This is the outer thigh of a walking robot's leg, between a sleeve and a knee. Distances run outward from the hip along the thigh's straight line.

The sleeve is 1.7 mm in diameter. Its socket has its floor at 10.0 mm and its mouth at 11.5 mm. The knee is a bead 2.2 mm in diameter centred at 20.1 mm, and its hole ends at 20.5 mm. Both holes will be drilled 0.05 mm over your size, but the sleeve must keep a wall of at least 0.3 mm.

In a knock the foot takes 2 N, acting 17 mm beyond the sleeve's mouth and 10 mm to one side of the thigh. The leg must not take a set. Sixty a year, for dry rubble, in black.

Bending and twist both peak at the sleeve's mouth: 2 × 17 = 34 N mm and 2 × 10 = 20 N mm. In a 1.0 mm round wire these give 346 MPa and 102 MPa, together about 390 MPa. Annealed stainless would stay bent, so I use hard 301 spring wire.

The sleeve allows little more. A 1.05 mm hole leaves 0.325 mm of wall, just above the limit.

The length is 10.5 mm, from the sleeve's floor to the end of the knee's hole, so the wire fills both seats. The part needs no shoulder or bend, because the two fittings set its place.

It is cut from straight stock, deburred by tumbling, and brazed with only a few seconds' heat so that it keeps most of its temper. Black paint goes on with the finished leg.

CAD program (build123d, mm):

```python
"""Femur, the outer thigh. z = 0 is its inner end, at the sleeve's floor, 10.0 mm from the hip; z runs outward to the knee."""

from build123d import *

FEMUR_L = 20.1
FEMUR_D = 1.0
SLEEVE_AT = 9
SLEEVE_L = 5
SLEEVE_SOCKET = 1.5
KNEE_PAST = 0.4
FEMUR_FROM = SLEEVE_AT + SLEEVE_L / 2 - SLEEVE_SOCKET
OUTER_FEMUR_L = FEMUR_L + KNEE_PAST - FEMUR_FROM
d = FEMUR_D
length = OUTER_FEMUR_L
bore = 0

with BuildPart() as stock:
    with BuildSketch():
        Circle(d / 2)
        if bore:
            Circle(bore / 2, mode=Mode.SUBTRACT)
    extrude(amount=length)

result = stock.part
```
